- Upper bearing of a latch spindle, fixed in a painted steel pan.
- Levels are below the pan's front face.
- Pan floor: 18 to 20 mm plus coat, hole 16.3 mm before coating. No welding, and the paint must survive.
- Spindle journal: 11.9 mm before chroming, about 11.95 mm after, its lowest 0.8 mm a lead-in cone; 245 N sideways from the door, and about 475 N in all when a hand puts 8 N m on the locked handle.
- O-ring 11.5 x 1.5 on the journal, to keep rain out.
- Washer 18 x 12 x 1 mm lies on top, its upper face at 13.9 mm, and takes 200 N inward.
- Wave spring, 22.5 x 18.5 mm, 7 mm free, 23 N/mm: it must push with about 60 N on a sliding cup whose underside is at 12.5 mm.
- That cup's skirt, 25 mm inside, needs guiding; its edge moves from 16.1 to 17.5 mm.
- A disc turns against the lower end at 21 mm, pressed with up to 94 N. It must not touch the pan.
- 50,000 a year.

Bearing, seal gland, spring seat and guide share one axis, so one zinc die casting does all four, tumbled and passivated. The gland is open at the top and closed by the washer, so the die pulls straight.

The bore is 12.1 mm and about 4 mm long, and the journal bears on some 3.3 mm of it, above its cone; 245 N makes some 6 MPa there. The locked handle's 475 N makes some 12 MPa with the spindle at rest, which zinc bears easily. The gland, 14.5 mm wide and 2 mm deep, squeezes the O-ring by 15 % on the plated journal.

The spring sits on a 1.2 mm flange at 16.8 mm. That leaves 4.3 mm of height and 62 N. A 17.6 mm boss centres it, and a thin 24.7 mm rim guides the cup.

A 16 mm tail passes through the pan, and its 0.8 mm lip is spun out to 18.2 mm behind the floor, tight on the paint and without heat. The tail's end face at 21 mm keeps the disc 1 mm off the pan. One cast length, from 14.9 to 21 mm, sets the spindle's end play.

CAD program (CadQuery, mm):

```python
"""Hub."""

import cadquery as cq

PAN_T = 2  # thickness of its floor
PAN_DEPTH = 20
FLOOR_Z = PAN_T - PAN_DEPTH
PIVOT_Z = -5.5
FORK_REACH = 6  # from the handle's pivot down to the top of the collar, the sliding cup
COLLAR_D = 27
COLLAR_T = 1
COLLAR_Z = PIVOT_Z - FORK_REACH
COLLAR_TRAVEL = 1.4  # down to the washer
WASHER = (18, 12, 1)  # DIN 988 shim: shuts the gland and bears the spindle's head
WASHER_Z = COLLAR_Z - COLLAR_T - COLLAR_TRAVEL
HUB_TOP = WASHER_Z - WASHER[2]
HUB_END = -PAN_DEPTH - 1  # its thrust face keeps the disc off the pan's coat
HUB_BORE = 12.1
HUB_BOSS = 17.6  # centres the spring
HUB_FLANGE_T = 1.2
HUB_RIM = (COLLAR_D - 2 * COLLAR_T - 0.3, 0.8)  # diameter and wall: guides the collar's skirt
HUB_D = 16
HUB_FACE = 14.4
HUB_LIP = (18.2, 0.8)  # spun over behind the pan, tight on its coat
GLAND = (14.5, 2)  # squeezes the O-ring by 15 % on the plated journal
SPRING_Z = FLOOR_Z + HUB_FLANGE_T


def outline(corners):
    """A face from corners (x, y, radius)."""
    points = [c[:2] for c in corners]
    sketch = cq.Sketch().polygon(points + points[:1])
    for x, y, r in corners:
        if r:
            sketch = sketch.reset().vertices(cq.selectors.NearestToPointSelector((x, y, 0))).fillet(r)
    return sketch.reset()


def hub_with(lip):
    """Bearing, gland, spring seat and rim; lip is the corners (r, z, radius) of the tail that holds it in the pan."""
    bore, gland, boss, rim, floor = HUB_BORE / 2, GLAND[0] / 2, HUB_BOSS / 2, HUB_RIM[0] / 2, HUB_TOP - GLAND[1]
    section = outline([(HUB_FACE / 2, HUB_END, 0), (bore, HUB_END, 0), (bore, floor, 0.2), (gland, floor, 0.4), (gland, HUB_TOP, 0), (boss, HUB_TOP, 0.4), (boss, SPRING_Z, 0.4),
                       (rim - HUB_RIM[1], SPRING_Z, 0.3), (rim - HUB_RIM[1], HUB_TOP, 0), (rim, HUB_TOP, 0.4), (rim, FLOOR_Z, 0), (HUB_D / 2, FLOOR_Z, 0.3), *lip])
    return cq.Workplane("XZ").placeSketch(section).revolve(360, (0, 0, 0), (0, 1, 0))


r, level = HUB_LIP[0] / 2, -PAN_DEPTH - HUB_LIP[1]

result = hub_with([(HUB_D / 2, -PAN_DEPTH, 0), (r, -PAN_DEPTH, 0), (r, level, 0.3), (HUB_FACE / 2, level, 0)])
```
